A compass with a satellite antenna sits on top of a survey drone and needs a lid.

- The module is 50 mm across and 11 mm high. It stands in the middle of a round, flat-floored recess in the canopy, 106.2 mm across at the floor. Its lead leaves through the floor.
- The canopy's floor is 1.2 mm plastic and can be reached from inside before the canopy is fitted.
- Satellite signals must pass, and nothing near the compass may be magnetic in bulk.
- The gap round the lid will be filled with sealant, 6.5 mm deep from the floor. No fixing may open a path for rain from above.
- It carries only its own weight and handling. Outdoors, up to 40 °C.
- 50 a year.

Nylon lets the signals through and turns cleanly, so the lid is turned from PA6 bar in two chuckings. At 50 a year that needs no tooling.

The base is 104 mm across, which leaves 1.1 mm all round for the sealant. Its side is upright for 6.5 mm, the sealant's full depth. Above that it slopes at 16 degrees to a 48 mm flat, 14.5 mm up, so most of the rain runs off.

The roof is 1.6 mm thick and leaves 1.9 mm above the module. The 92 mm bore leaves a rim 6 mm wide. Three blind 1.7 mm pilot holes, 5.6 mm deep, take small tapping screws from inside the canopy, so the outside has no holes.

The part in build123d (millimetres):

```python
"""Dome."""

from math import cos, radians, sin
from build123d import *

THIRDS = (0, 120, 240)
TAPPING_PILOT = 1.7
TAPPING_DEPTH = 5.6
DOME_D, DOME_FLAT, DOME_SKIRT, DOME_H = 104, 48, 6.5, 14.5
DOME_WALL = 1.6
DOME_BORE = 92
DOME_SCREW_R = 49
UP = (Align.CENTER, Align.CENTER, Align.MIN)


def polar(r, angle):
    return r * cos(radians(angle)), r * sin(radians(angle))


DOME_SCREWS = [polar(DOME_SCREW_R, a) for a in THIRDS]
DOME_RISE = 2 * (DOME_H - DOME_SKIRT) / (DOME_D - DOME_FLAT)
DOME_OUTSIDE = [(DOME_FLAT / 2, DOME_H), (DOME_D / 2, DOME_SKIRT), (DOME_D / 2, 0)]
DOME_INSIDE = [(DOME_BORE / 2, 0), (DOME_BORE / 2, DOME_H - DOME_WALL - DOME_RISE * (DOME_BORE - DOME_FLAT) / 2), (DOME_FLAT / 2, DOME_H - DOME_WALL)]

with BuildPart() as dome:
    with BuildSketch(Plane.XZ):
        Polygon((0, DOME_H), *DOME_OUTSIDE, *DOME_INSIDE, (0, DOME_H - DOME_WALL), align=None)
    revolve()
    with Locations(DOME_SCREWS):
        Cylinder(TAPPING_PILOT / 2, TAPPING_DEPTH, align=UP, mode=Mode.SUBTRACT)

result = dome.part
```
